The screen head of a delivery robot stands on two uprights at x ±55, whose front faces take M5 slot nuts and end 29.5 mm below the line where the head's back plane, leaning back 32 degrees from vertical, meets them. From that line, bolts lie 60.5 and 81.5 mm down, a 26 mm harness grommet 62.5 down on the centre, and an M4 cable clip 28.5 down at x 12; up the slope come neck screws at x ±38 (23 and 58 mm), the head's M4 screws at ±40 (103 and 191) and 4.2 mm board standoffs at ±57.5 (109 and 184). The neck is 110 mm wide inside, and someone may push the head forward with 100 N, 226 mm above the line. 1,200 a year.

A single piece can carry the head from uprights to screen, so I use one strip of S235, 4 mm thick, with one fold at the screen's 32 degrees. It is laser-cut, folded, drilled, tapped and zinc plated, with no welding to pull the angle off.

The foot is 132 wide and covers both uprights. Above them the strip narrows to 92, which leaves 9 mm on each side inside the neck, and it widens to 132 again in the head to reach the board's standoffs.

The push acts 287 mm above the upper bolts, which makes 28.7 N m. Across that row the two bolt holes and the harness hole leave about 95 mm, or 253 mm³. That gives 113 MPa against a yield of 235. A 3 mm sheet would reach about 200 and leave little for rough handling.

The M4 holes for the head are tapped in the sheet, so the head is fixed from behind. A 50 × 70 opening lies between the board's standoffs.

The part in CadQuery (millimetres):

```python
"""Neck bracket. The origin lies on the floor under the middle of the robot's base, with z up and the front toward -y.
The line from which the brief measures is at y = -215, z = 944.5. In the HEAD frame (x across, y up the slope, z out of the screen) it is at y = -158.1."""

import math
import cadquery as cq

WALL = 3  # large mouldings
THIN = 2.5  # head, neck and small mouldings
CLEAR = {3: 3.4, 4: 4.5, 5: 5.5, 6: 6.6}  # clearance holes
COLUMN_Y = -222
BACK_DEPTH = 50
BACK_Y = COLUMN_Y + BACK_DEPTH
HEAD_AT, HEAD_TILT = (0, -180, 1109), 32
HEAD = cq.Plane(
    origin=HEAD_AT,
    xDir=(1, 0, 0),
    normal=(0, -math.cos(math.radians(HEAD_TILT)), math.sin(math.radians(HEAD_TILT))),
)
HEAD_BACK = -60
HOUSING_SCREWS = [(x, y) for x in (-40, 40) for y in (-55, 33)]
NECK_RIM = HEAD_BACK + THIN
NECK_SCREWS = [(x, y) for x in (-38, 38) for y in (-100, -135)]
SHEET, BEND = 4, 4  # brackets, and their inside radius
STANDOFF_D = 4.2
BOARD_MARGIN = 4.5  # from a board's edge to its holes
NECK_GROMMET = (26, 21, 30, 1.5, 0.5)
CLIP_REACH = 8
NECK_CLIP = 8
NECK_CLIP_Z = 916
ANDROID_BOARD, ANDROID_Y = (124, 84), -12
PROFILE = (20, 40)  # 20-series profile, slot 5
UPRIGHT_X = 55
UPRIGHT_TOP = 915
UPRIGHT_REAR = BACK_Y - WALL
UPRIGHT_FRONT = UPRIGHT_REAR - PROFILE[1]
UPRIGHT_SIDE = UPRIGHT_X + PROFILE[0] / 2
NECK_FOOT, NECK_BOLTS, NECK_TONGUE, NECK_HOLE_Z = 854, (863, 884), 92, 882


def tan(degrees):
    return math.tan(math.radians(degrees))


def both(x, y):
    """Four places, mirrored about both axes."""
    return [(a * x, b * y) for a in (-1, 1) for b in (-1, 1)]


def board_holes(size):
    return both(size[0] / 2 - BOARD_MARGIN, size[1] / 2 - BOARD_MARGIN)


def rounded(places, width, height, radius):
    """Rectangles with rounded corners, centred on the places."""
    return cq.Sketch().push(places).rect(width, height).reset().vertices().fillet(radius)


ANDROID_HOLES = [(x, y + ANDROID_Y) for x, y in board_holes(ANDROID_BOARD)]

# a foot on the uprights, a tongue through the neck and a plate in the head
mid, y = NECK_RIM + SHEET / 2, UPRIGHT_FRONT - SHEET / 2
top = HEAD.toWorldCoords((0, 40, mid))
top_back = HEAD.toWorldCoords((0, 40, NECK_RIM))
top_front = HEAD.toWorldCoords((0, 40, NECK_RIM + SHEET))
knee = top.z - (top.y - y) / tan(HEAD_TILT)
shift = SHEET / 2 * tan(HEAD_TILT / 2)  # the sheet's two faces bend above and below the knee
knee_front = (y - SHEET / 2, knee + shift)
knee_back = (y + SHEET / 2, knee - shift)

part = (
    cq.Workplane("YZ")
    .polyline(
        [
            (y - SHEET / 2, NECK_FOOT),
            knee_front,
            (top_front.y, top_front.z),
            (top_back.y, top_back.z),
            knee_back,
            (y + SHEET / 2, NECK_FOOT),
        ]
    )
    .close()
    .extrude(UPRIGHT_SIDE + 1, both=True)
)
part = part.edges(cq.selectors.NearestToPointSelector((0, *knee_back))).fillet(BEND)
part = part.edges(cq.selectors.NearestToPointSelector((0, *knee_front))).fillet(BEND + SHEET)

waist_x = NECK_TONGUE / 2 + 20
foot = cq.Workplane("XZ", origin=(0, y + 5, 0))
foot_waist = foot.placeSketch(  # the waist that passes the neck
    rounded([(s * waist_x, knee) for s in (-1, 1)], 40, 2 * (knee - UPRIGHT_TOP + 5), 8)
).extrude(15)
foot_holes = (
    foot.pushPoints([(s * UPRIGHT_X, z) for s in (-1, 1) for z in NECK_BOLTS])
    .circle(CLEAR[5] / 2)
    .pushPoints([(0, NECK_HOLE_Z)])
    .circle(NECK_GROMMET[0] / 2)  # the harness comes through here
    .pushPoints([(NECK_CLIP / 2 + CLIP_REACH, NECK_CLIP_Z)])
    .circle(4 / 2)
    .extrude(15)
)
part = part.cut(foot_waist).cut(foot_holes)

plate = cq.Workplane(HEAD).workplane(offset=NECK_RIM - 3)
plate_waist = plate.placeSketch(
    rounded([(s * waist_x, -122) for s in (-1, 1)], 40, 100, 8)
).extrude(SHEET + 6)
plate_window = plate.placeSketch(rounded([(0, ANDROID_Y - 6)], 50, 70, 12)).extrude(SHEET + 6)
plate_holes = (
    plate.pushPoints(HOUSING_SCREWS)
    .circle(4 / 2)
    .pushPoints(NECK_SCREWS + ANDROID_HOLES)
    .circle(STANDOFF_D / 2)
    .extrude(SHEET + 6)
)
part = part.cut(plate_waist).cut(plate_window).cut(plate_holes)

result = part
```
